At each end of a children's picnic table, one level member joins two legs and holds up a fold-up seat on either side. Design that member.

Distances are out from the table's centre line, then up from the ground. On the outboard face, 35 mm legs are joined by M8 x 70 bolts at 206, 260 and 286, 220, on both sides. The seats turn on the same bolts at 365, 264. Their arms are 35 mm thick and run 2 mm clear of this part, and the bolts turn with them. Washer and nut take 10.7 mm, and must not stand proud inboard.

Lowered, each seat's two boards lie on this part at height 288, from 417 to 532 and 540 to 655. A brace lands on the inboard face, 29 mm to one side of centre, with two 4.5 mm screws 20 mm apart at height 254, entering 30 mm. Both braces stand on the same side of the table, so the side differs between its ends as seen facing the inboard face.

Worst load: 1,150 N at 536. It lives outdoors. 4,000 a year.

This is a cantilever, so depth matters most. Pine of 35 x 86 mm, on edge, takes 1,150 × 250 = 288 Nm at the outer leg bolt. Through that bolt's recess the stress is about 9 MPa.

The length is 1,215 mm. Each end stops at 607.5, which puts 67 mm of bearing under the outer seat board and keeps the end inside the seat's edge.

Nuts and bolt tips sink into 22 mm recesses. They are 13 deep at the legs and 15 at the pivots, where the 2 mm side gap uses up bolt length. All six holes are 9 mm, so the pivot bolts can turn.

Brace pilots are drilled on both sides of the middle. Two stay empty, but one bearer then fits either end of the table. After a square saw cut, the router does every hole in one set-up.

The outer leg bolts lie 18 mm from the lower edge, the place to watch in a load test.

CAD program (CadQuery, mm):

```python
"""Bearer. It has the brace's pilots on both sides of its middle, so that it serves at either end.

The origin is the middle of the part, on the table's centre line and 245 above the ground; inboard is -y."""

import cadquery as cq

HEIGHT = 600
BOARD_T = 42
TOP_Z = HEIGHT - BOARD_T
FRAME_T, FRAME_R = 35, 5
BEARER_L, BEARER_H, BEARER_TOP = 1215, 86, 288
BEARER_Z = BEARER_TOP - BEARER_H / 2
CROSSING_BOLTS = [(206, 260), (286, 220)]  # x, z
SEAT_BATTEN_H = 48
PIVOT_X, PIVOT_Z = 365, BEARER_TOP - SEAT_BATTEN_H / 2
SIDE_GAP = 2  # between batten and bearer; the two pivot nuts keep the seat centred
BRACE_X = -29
BRACE_RISE = 340
BOLT_HOLE = 9
RECESS_D, FRAME_RECESS = 22, 13  # takes a 13 mm socket, depth
PIVOT_RECESS = FRAME_RECESS + SIDE_GAP
SCREW_L, SCREW_GRIP = 60, 30  # the grip runs from the top of the head to the joint
PILOT_D, PILOT_DEPTH = 3, SCREW_L - SCREW_GRIP
BRACE_SCREW_AT, BRACE_SCREWS = 36, [-10, 10]  # from the tip along the mitre, and from the centre line
SIDES = (-1, 1)
BEARER_BOLTS = [(s * x, z - BEARER_Z) for s in SIDES for x, z in CROSSING_BOLTS]
BEARER_PIVOTS = [(s * PIVOT_X, PIVOT_Z - BEARER_Z) for s in SIDES]
BEARER_PILOTS = [(s * BRACE_X + x, TOP_Z - BRACE_RISE + BRACE_SCREW_AT - BEARER_Z) for s in SIDES for x in BRACE_SCREWS]
INBOARD_FACE = cq.Workplane("XZ", origin=(0, -FRAME_T / 2, 0))  # of the bearer

bearer = (
    cq.Workplane("XY")
    .box(BEARER_L, FRAME_T, BEARER_H)
    .edges("|X")
    .fillet(FRAME_R)
    .copyWorkplane(INBOARD_FACE)
    .pushPoints(BEARER_BOLTS)
    .cboreHole(BOLT_HOLE, RECESS_D, FRAME_RECESS)
    .pushPoints(BEARER_PIVOTS)
    .cboreHole(BOLT_HOLE, RECESS_D, PIVOT_RECESS)
    .pushPoints(BEARER_PILOTS)
    .hole(PILOT_D, PILOT_DEPTH)
)

result = bearer
```
